Please design the housing for two ball bearings that locate a 17 mm drive shaft where it enters a gear room in a robot's wrist. One per robot, 400 a year.

It goes into a 40 H7 bore in an aluminium casting. Round the bore's mouth is a flat face, in a recess 60 mm across, with three M4 threads on a 49 mm circle. That face is the datum. The bearings are 17 x 26 x 5 mm. A mitre gear bears on the inner one, through 0.5 mm of shims, 19 mm inside the face; a collar bears on the outer one 2.5 mm outside it.

At peak torque the gear pushes with 250 N across the shaft, and with 65 N each apart and along it. The shaft turns at up to 4,300 rpm. The gear room is half full of grease, which must stay in; the other side is dry. Gear and bearings must go in with the shaft, as one unit.

Everything here is round and shares one axis, so it is turned from 6061 bar, aluminium like the casting, and the fit keeps as both warm.

The spigot is 40 mm across and 19 mm long, to bring the inner bearing flush with its end. A flange of 58 x 4 mm takes three M4 screws. The bearings enter from both ends, against a land of 23 mm bore between them. Their outer faces are 21.5 mm apart, the distance between shims and collar, so the shaft is held both ways without a nut or snap ring.

The land also takes a 17 x 23 x 3 lip seal, which keeps grease off the dry side. An O-ring groove in the spigot, 10 mm from its end, shuts the way round the outside.

Both seats lie within 0.04 mm of the spigot's axis. The depth of the inner shoulder is held too, because with the shims it sets how deep the gear meshes.

The part in build123d (millimetres):

```python
"""Neck cartridge. z = 0 is the spigot's inner end; the flange seats on the datum face at z = 19, and z points out of the bore."""

import math
from functools import cache
from typing import NamedTuple
from build123d import *

LEAD = 0.5  # lead-in chamfer
PRESS, FIT = 0.02, 0.04  # off the seats of dowels, and half of it off those of bearings; off each spigot
PITCH = {3: 0.5, 4: 0.7, 5: 0.8, 6: 1, 8: 1.25, 10: 1.5, 12: 1.75, 16: 2}
TAP_DRILL = {3: 2.5, 4: 3.3, 5: 4.2, 6: 5, 8: 6.8, 10: 8.5, 12: 10.2, 16: 14}
CLEARANCE = {3: 3.4, 4: 4.5, 5: 5.5, 6: 6.6, 8: 9, 10: 11, 16: 18}
COUNTERBORE = {3: 6.5, 4: 8, 5: 9.5, 6: 11, 8: 14, 10: 17.5, 16: 26}
POINT = math.tan(math.radians(20)) / 2  # length of a 140 degree drill point for each mm of diameter


def moved(place, point):
    return (place * Pos(point)).position


def polar(radius, angle):
    return radius * math.cos(math.radians(angle)), radius * math.sin(math.radians(angle))


def circle_of(diameter, count, start=0):
    return [polar(diameter / 2, start + 360 * k / count) for k in range(count)]


class Holes(NamedTuple):
    """Like holes in one face, whose z points out of the metal."""
    face: Location
    points: list
    d: float
    depth: float
    kind: str = "drill"  # "tap", "ream" or "flat" (a flat bottom)
    through: bool = True
    sink: tuple = None  # diameter and depth of a counterbore
    fine: float = None  # the pitch of a fine or pipe thread
    spare: float = 1  # how much deeper the drill goes than the reamer

    def seen_from(self, place):
        return self._replace(face=place.inverse() * self.face)

    @property
    def pitch(self):
        return self.fine or PITCH.get(self.d, 1)

    @property
    def drilled(self):
        """How deep the drill's full diameter goes."""
        return self.depth + (0 if self.through else {"tap": 2 * self.pitch, "ream": self.spare}.get(self.kind, 0))

    @property
    def core(self):
        return round(self.d - self.fine, 1) if self.fine else TAP_DRILL[self.d] if self.kind == "tap" else round(self.d - 0.2, 1) if self.kind == "ream" else self.d

    def threads(self):
        return [{"male": False, "d": self.d, "pitch": self.pitch, "from": list(moved(self.face, (x, y, 0))), "to": list(moved(self.face, (x, y, -self.depth)))} for x, y in self.points]


class Bolts(NamedTuple):
    """A screwed joint: face is where the two pieces meet, with z toward the heads, which stand grip above it."""
    face: Location
    points: list
    size: int
    length: float
    grip: float

    def seen_from(self, place):
        return self._replace(face=place.inverse() * self.face)

    def clear(self, sunk=0):
        return Holes(self.face * Pos(0, 0, self.grip + sunk), self.points, CLEARANCE[self.size], self.grip + sunk, sink=(COUNTERBORE[self.size], sunk) if sunk else None)

    def tapped(self, through=0):
        return Holes(self.face, self.points, self.size, through or self.length - self.grip + math.ceil(1.5 * PITCH[self.size] + 0.5), "tap", bool(through))

    def heads(self, link):
        return [link * self.face * Pos(x, y, self.grip) for x, y in self.points]


def chamfered(points):
    """A turned outline of (diameter, z) or (diameter, z, chamfer), with its chamfers written out."""
    out = []
    for before, p, after in zip([points[-1], *points], points, [*points[1:], points[0]]):
        for other in (before, after) if len(p) > 2 else (None,):
            share = p[2] / math.hypot((other[0] - p[0]) / 2, other[1] - p[1]) if other else 0
            out.append((p[0] + (other[0] - p[0]) * share, p[1] + (other[1] - p[1]) * share) if other else p)
    return out


def turned(points):
    """The solid of a turned outline, about z."""
    with BuildPart(mode=Mode.PRIVATE) as part:
        with BuildSketch(Plane.XZ):
            Polygon(*[(d / 2, z) for d, z in chamfered(points)], align=None)
        revolve(axis=Axis.Z)
    return part.part


def drill(*groups):
    """Cuts these holes into the part that is being built."""
    for h in groups:
        shape = [(0, 0), (h.sink[0], 0), (h.sink[0], -h.sink[1]), (h.d, -h.sink[1])] if h.sink else [(0, 0), (h.d + 0.6, 0), (h.d, -0.3)] if h.kind == "ream" else [(0, 0), (h.d, 0)]
        shape += [(h.d, -h.depth)]
        if h.through or h.kind == "flat":
            shape += [(0, -h.depth)]
        else:
            shape += [(h.core, -h.depth), (h.core, -h.drilled)] * (h.core < h.d) + [(0, -h.drilled - POINT * h.core)]
        cutter = turned(shape)
        with Locations(*[h.face * Pos(x, y) for x, y in h.points]):
            add(cutter, mode=Mode.SUBTRACT)


@cache
def make_ring(inside, outside, wide, edge=0):
    """A washer, bush or spacer on z = 0."""
    return turned([(inside, 0), (outside, 0, edge), (outside, wide, edge), (inside, wide)] if edge else [(inside, 0), (outside, 0), (outside, wide), (inside, wide)])


BEARINGS = {"6900": (10, 22, 6), "6001": (12, 28, 8), "6803": (17, 26, 5), "6005": (25, 47, 12), "6812": (60, 78, 10)}
GROOVE_DEEP, GROOVE_WIDE = 1.5, 2.8  # for O-rings of 2 mm cord


def radial_groove(d, z):
    add(make_ring(d - 2 * GROOVE_DEEP, d + 2, GROOVE_WIDE).moved(Pos(0, 0, z - GROOVE_WIDE / 2)), mode=Mode.SUBTRACT)


CARTRIDGE_D, CARTRIDGE_SPIGOT, CARTRIDGE_LONG, CARTRIDGE_FLANGE = 40, 19, 23, 58
CARTRIDGE_SPAN, CARTRIDGE_RING = 21.5, 10  # over both bearings; where the O-ring lies on the spigot
CARTRIDGE_BOLTS = Bolts(Pos(0, 0, CARTRIDGE_SPIGOT), circle_of(49, 3, 0), 4, 12, CARTRIDGE_LONG - CARTRIDGE_SPIGOT)
CARTRIDGE_SEALS = {"6900": (10, 19, 7), "6803": (17, 23, 3)}


def cartridge_profile(number, flange=CARTRIDGE_FLANGE, spigot=CARTRIDGE_SPIGOT, long=CARTRIDGE_LONG):
    seat_d, wide, land = BEARINGS[number][1] - PRESS / 2, BEARINGS[number][2], CARTRIDGE_SEALS[number][1]
    mouth = [(30, long), (30, CARTRIDGE_LONG)] if long > CARTRIDGE_LONG else []
    return [(seat_d, 0, LEAD), (CARTRIDGE_D - FIT, 0, LEAD), (CARTRIDGE_D - FIT, spigot), (flange, spigot, 0.3), (flange, long, LEAD), *mouth,
            (seat_d, CARTRIDGE_LONG, LEAD), (seat_d, CARTRIDGE_SPAN - wide), (land, CARTRIDGE_SPAN - wide), (land, wide, 0.3), (seat_d, wide)]


number = "6803"
profile = cartridge_profile(number)
holes = [CARTRIDGE_BOLTS.clear()]

with BuildPart() as cartridge:
    add(turned(profile))
    radial_groove(CARTRIDGE_D, CARTRIDGE_RING)
    drill(*holes)

result = cartridge.part
```
